In a small robot's wrist, a servo hangs between two metal side plates that stand wider apart than the servo. One packing piece fills the gap on each side.

- The gap between the servo's flat side and the plate is 4.75 mm.
- Four M2.5 screws cross it, on a rectangle of 12 x 24 mm. They pass through the plate and enter the servo's plastic case.
- The joint is clamped tight and must stay so. It carries the gripper and a 100 g load, with jolts.
- The piece moves with the wrist, so it should be light.
- 240 a year, for indoor use.

The thickness has to match the gap, or the screws would bend the side plates in. At 240 a year I print the piece flat, in solid PETG with 0.25 mm layers, and 4.75 mm is exactly 19 of them. Solid filling keeps it from crushing under the screws. It doesn't stop PETG from creeping, so the screws lose part of their pull with time. They need a thread locker that suits plastics, or the jolts could work them loose.

A single frame round all four screws is easier to fit than four loose sleeves, since it keeps its place while the plate goes on. It measures 18.6 x 30.6 mm. The holes are 2.9 mm, with 1.85 mm of material out to the edge. A window of 9 x 17.4 mm leaves out the middle, which the clamping doesn't use, and saves about 1 g.

The part in build123d (millimetres):

```python
"""Cheek spacer. Fills the gap between a cheek and the side of the roll servo."""

from build123d import *

CLEAR = {2: 2.4, 2.5: 2.9, 3: 3.4, 4: 4.5, 5: 5.5}  # clearance holes
SERVO_L, SERVO_W, SERVO_H = 46.5, 28.5, 34
SERVO_NOSE = 11.25
SERVO_MID = SERVO_NOSE - SERVO_L / 2
SERVO_FACE = SERVO_H / 2
HOLE_ROWS = (6, -6)  # x of the servo's two rows of side holes
SIDE_HOLES = (SERVO_MID + 8, SERVO_MID - 16)
HORN_FACE = SERVO_FACE + 2
CHEEK_RIM = 3.3
SPACER_T = HORN_FACE - SERVO_W / 2
CUT = Mode.SUBTRACT

long, high = HOLE_ROWS[0] - HOLE_ROWS[1], SIDE_HOLES[0] - SIDE_HOLES[1]
with BuildPart() as spacer:
    with BuildSketch():
        RectangleRounded(long + 2 * CHEEK_RIM, high + 2 * CHEEK_RIM, 3)
        RectangleRounded(long - 3, high - 2 * CHEEK_RIM, 2, mode=CUT)
        with GridLocations(long, high, 2, 2):
            Circle(CLEAR[2.5] / 2, mode=CUT)
    extrude(amount=SPACER_T)

result = spacer.part
```
